Over each of two roof fans in an outdoor cabinet lies a 0.5 mm silicone flap that the air lifts, and that must lie flat and shut when its fan stops; this part is the flap's seat. Centred on the fan's axis, it rests on a steel collar of 114 mm bore and 117 mm outside diameter, level with four M4 threaded standoffs on a 105 mm square. The flap is 124 mm square, with its two free corners rounded clear of the screws there, and is clamped along the opposite edge by the other two screws; the second fan can press it down with up to 80 Pa, and at 65 m³/h the seat should cost only a few pascals; it works in damp air under a roof, and 2,000 are needed a year.

The flap needs a flat face with gaps small enough that it can't sag through, and the air needs those gaps large. I cut three ring-shaped slots, 11 mm wide, which leave two 2 mm rings and a 40 mm disc, with two crossed 3 mm bars to hold them. The flap never spans more than 11 mm, and 80 Pa on the whole bore is only 0.8 N.

About 76 cm² stays open, 74 % of the bore. At 65 m³/h the air passes at 2.4 m/s, which keeps the loss low.

The plate is 124 mm square like the flap, so the flap's border lies on metal all round. Four 4.5 mm holes take the M4 screws.

Galvanised steel, 1.5 mm thick, needs no paint, which could lift or stick under the flap. It is laser cut and then tumbled, because a burr would hold the flap open or cut it.

The model, in CadQuery:

```python
"""Fan grille. Lies on the fan's collar, and is the flap's seat."""

import cadquery as cq

T = 1.5  # sheet thickness
FAN = 120
FAN_HOLES = 105
FAN_BORE = 114
GRILLE_W = 124
GRILLE_SLOT = 11


grille = (
    cq.Workplane("XY")
    .box(GRILLE_W, GRILLE_W, T, centered=(True, True, False))
    .edges("|Z")
    .fillet(6)
)
for r in range(FAN_BORE // 2, 30, -GRILLE_SLOT - 2):
    grille = grille.cut(cq.Workplane("XY").circle(r).circle(r - GRILLE_SLOT).extrude(T))
for angle in (45, 135):
    bar = cq.Workplane("XY").rect(FAN, 3).extrude(T)
    grille = grille.union(bar.rotate((0, 0, 0), (0, 0, 1), angle))
grille = (
    grille.faces(">Z")
    .workplane(origin=(0, 0, T))
    .rect(FAN_HOLES, FAN_HOLES, forConstruction=True)
    .vertices()
    .hole(4.5)
)

result = grille
```
